- Foot of one long side of a magazine in which filled trays pile up.
- Datum: magazine's middle; x along the conveyor, y outward, z = 0 on the part's upper face.
- Below: the edge of an 8 mm side plate, y = 82 to 90, x = ±107, at z = -8, with M4 threads at y = 86 and x = ±38 and ±56.
- Above: two posts, 24 mm in x and 20 mm in y, centred at x = ±149, y = 86. Each has two M4 threads from below at y = 84, 6 mm either side of its middle.
- Two pawls between the posts rest on it, and stop against it when they tilt, at y = 79 to 95.
- Trays pass at y = 75. A guide rail ends at x = -165.
- Load: with nine 0.7 kg trays on the pawls, each pawl presses down with about 23 N at x = ±70, y = 79.
- 240 a year.

The part is a flat link: posts above, a side plate below, and a landing for the pawls. I laser cut it from 8 mm 6061-T6 plate and drill it in a jig.

Its inner edge at y = 76 lies level with the posts' inner faces and 1 mm from the trays. The outer edge at y = 103 goes past the pawls' farthest contact at 95. Along x it runs from -163, 2 mm short of the guide rail, to 184.

The posts stand beyond the ends of the side plate, so the base carries them as a short overhang. Strength is no issue: the pawls press only 3 mm inside the side plate's face. Stiffness counts more, because a tilting post would pinch the trays. At 8 mm the plate is eight times as stiff as at 4.

All eight holes are plain 4.5 mm, so the plate turned over fits the opposite side.

The model, in CadQuery:

```python
"""Stack base. Here z = 0 is half way up the plate, 4 mm below the brief's datum; x and y are the brief's."""

import cadquery as cq

PROFILE_OUT = 82
SIDE_T = 8
SIDE_MID = PROFILE_OUT + SIDE_T / 2
GUIDE_IN = 76
BASE_T = 8
BASE_OUT = 103
STACK_BASE = (-163, 184)
BASE_SCREWS = (-56, -38, 38, 56)
POST_X = 149
POST_Y = 86
POST_SCREWS = [(s * 6, -2) for s in (-1, 1)]
CLEAR = {2.5: 2.9, 3: 3.4, 4: 4.5, 5: 5.5, 6: 6.6, 8: 9}
SIDES = (-1, 1)

base = (
    cq.Workplane("XY", origin=(sum(STACK_BASE) / 2, (GUIDE_IN + BASE_OUT) / 2, 0))
    .box(STACK_BASE[1] - STACK_BASE[0], BASE_OUT - GUIDE_IN, BASE_T)
    .edges("|Z")
    .fillet(2)
    .faces(">Z")
    .workplane(origin=(0, 0, 0))
    .pushPoints(
        [(x, SIDE_MID) for x in BASE_SCREWS]
        + [(s * POST_X + x, POST_Y + y) for s in SIDES for x, y in POST_SCREWS]
    )
    .hole(CLEAR[4])
)

result = base
```
